In a toy car's gearbox the drive has to turn a right angle and slow down 3:1, then pass on to a spur wheel. One gear does both, running loose on a fixed 2 mm steel pin.

Levels are along the pin, from the motor's axis, which crosses it at 0.
- Input: acetal pinion, 9 teeth, module 0.5, 20°, shift +0.4, tip radius 2.9, root radius 1.83. It lies between 4.3 and 9 mm from the pin.
- Output: acetal spur wheel, 36 teeth, module 0.5, shift −0.4, tip radius 9.44, centre 11.25 mm away, between levels −1.3 and 0.6. The ratio there is 4:1.
- The gear bears on a housing boss at −5.8. The next gear on the pin starts at 1.45.
- A housing boss 4.4 mm across stands 11.25 mm from the pin.
- Up to 1,770 rpm; 3.6 mN m when the motor stalls.
- Greased, quiet, 200,000 a year.

Both neighbours are acetal, so I take PA6: unlike plastics wear less on each other. The gear is moulded in one piece.

Three to one on nine teeth gives 27 crown teeth. They stand on a 15.6 mm disc between radii 6.6 and 7.6, well within the pinion's length. Their tips reach level −1.95 and the disc's face lies at −3.05, which leaves 0.12 and 0.15 mm to the pinion's root and tip.

Four to one on 36 gives a nine-tooth pinion on the same body. A shift of +0.4 keeps most of the undercut off so few teeth, and balances the wheel's −0.4 so that the centres stay at 11.25. At stall its teeth carry 3.6/2.25 = 1.6 N.

The crown mesh pushes the gear back, so a hub ends in a raised ring 4.4 mm across that runs on the boss. The bore is 2.2 mm.

The part in CadQuery (millimetres):

```python
"""Crown gear."""

import math
import cadquery as cq

RUN = 0.2
PIN_D = 2
PIN_LEAD = 0.3
MODULE, PRESSURE, BACKLASH = 0.5, 20, 0.1
ROOT_ROUND = 0.25
MOTOR_PINION, CROWN_TEETH = (9, 0.4, 0.9, 1.25), 27
FAST_PINION = (9, 0.4, 0.9, 1.45)
CROWN_RATIO = CROWN_TEETH / MOTOR_PINION[0]
CROWN_Z = (-5.8, -4.25, -3.05, 1.3)  # as it runs: its teeth push it back onto its boss
CROWN_RADII = (6.6, 7.6)
CROWN_TIP = -1.95
CROWN_D = 15.6
HUB_D = 6.8
THRUST_D = 4.4
THRUST_H = 0.5


def polar(r, angle):
    return r * math.cos(angle), r * math.sin(angle)


def half_tooth(gear, r):
    """Half the angle that an involute tooth fills at radius r."""
    teeth, shift = gear[:2]
    pressure = math.radians(PRESSURE)
    roll = math.acos(min(MODULE * teeth / 2 * math.cos(pressure) / r, 1))
    at_pitch = (math.pi / 2 + 2 * shift * math.tan(pressure) - BACKLASH / 2 / MODULE) / teeth
    return at_pitch + math.tan(pressure) - pressure - math.tan(roll) + roll


def toothed(gear, z):
    """A spur gear's outline at the level z, one tooth on +X, its roots rounded."""
    teeth, shift, addendum, dedendum = gear
    pitch = MODULE * teeth / 2
    root, tip = pitch + MODULE * (shift - dedendum), pitch + MODULE * (shift + addendum)
    round_end = root + MODULE * ROOT_ROUND
    foot = pitch * math.cos(math.radians(PRESSURE))
    radii = (foot, (foot + tip) / 2, tip)
    step = 2 * math.pi / teeth
    outline = cq.Workplane("XY", origin=(0, 0, z)).moveTo(*polar(round_end, -half_tooth(gear, foot)))
    for k in range(teeth):
        up = [polar(r, k * step - half_tooth(gear, r)) for r in radii]
        down = [polar(r, k * step + half_tooth(gear, r)) for r in radii[::-1]]
        near, far = k * step + half_tooth(gear, foot), (k + 1) * step - half_tooth(gear, foot)
        outline = (
            outline.lineTo(*up[0])
            .threePointArc(up[1], up[2])
            .lineTo(*down[0])
            .threePointArc(down[1], down[2])
            .lineTo(*polar(round_end, near))
            .threePointArc(polar(root, (near + far) / 2), polar(round_end, far))
        )
    return outline.close()


def crown_section(r):
    """A crown tooth's section at radius r: the rack that suits the motor pinion where it rolls on that circle."""
    rolling = r / CROWN_RATIO
    slope = math.tan(math.acos(MODULE * MOTOR_PINION[0] / 2 * math.cos(math.radians(PRESSURE)) / rolling))
    half = math.pi * r / CROWN_TEETH - rolling * half_tooth(MOTOR_PINION, rolling) - BACKLASH / 2
    (a, low), (b, high) = [(half - (z + rolling) * slope, z) for z in (CROWN_Z[2], CROWN_TIP)]
    points = [(r, -a, low), (r, a, low), (r, b, high), (r, -b, high)]
    return cq.Wire.makePolygon([cq.Vector(*p) for p in points], close=True)


def turned(points):
    """A solid turned about Z from its (radius, z) profile."""
    return cq.Workplane("XZ").polyline(points).close().revolve(360, (0, 0, 0), (0, 1, 0))


def gear_bore(fit, z0, z1):
    """The bore for a 2 mm pin or spindle, larger than it by the fit, with a lead-in at z0."""
    r = (PIN_D + fit) / 2
    return turned([(0, z0), (r + PIN_LEAD, z0), (r, z0 + PIN_LEAD), (r, z1), (0, z1)])


def gear_blank(end, back, face):
    """The wheel, with the hub and the thrust ring on its back."""
    ledge = end + THRUST_H
    return turned([
        (0, end),
        (THRUST_D / 2 - THRUST_H * math.tan(math.radians(10)), end),
        (THRUST_D / 2, ledge),
        (HUB_D / 2 - (back - ledge) * math.tan(math.radians(1)), ledge),
        (HUB_D / 2, back),
        (CROWN_D / 2, back),
        (CROWN_D / 2, face),
        (0, face),
    ])


hub, back, face, end = CROWN_Z
tooth = cq.Solid.makeLoft([crown_section(r) for r in CROWN_RADII], True)
teeth = cq.Workplane("XY").polarArray(0, 0, 360, CROWN_TEETH).eachpoint(lambda loc: tooth.moved(loc))

result = (
    gear_blank(hub, back, face)
    .union(teeth)
    .union(toothed(FAST_PINION, face).extrude(end - face))
    .cut(gear_bore(RUN, hub, end))
)
```
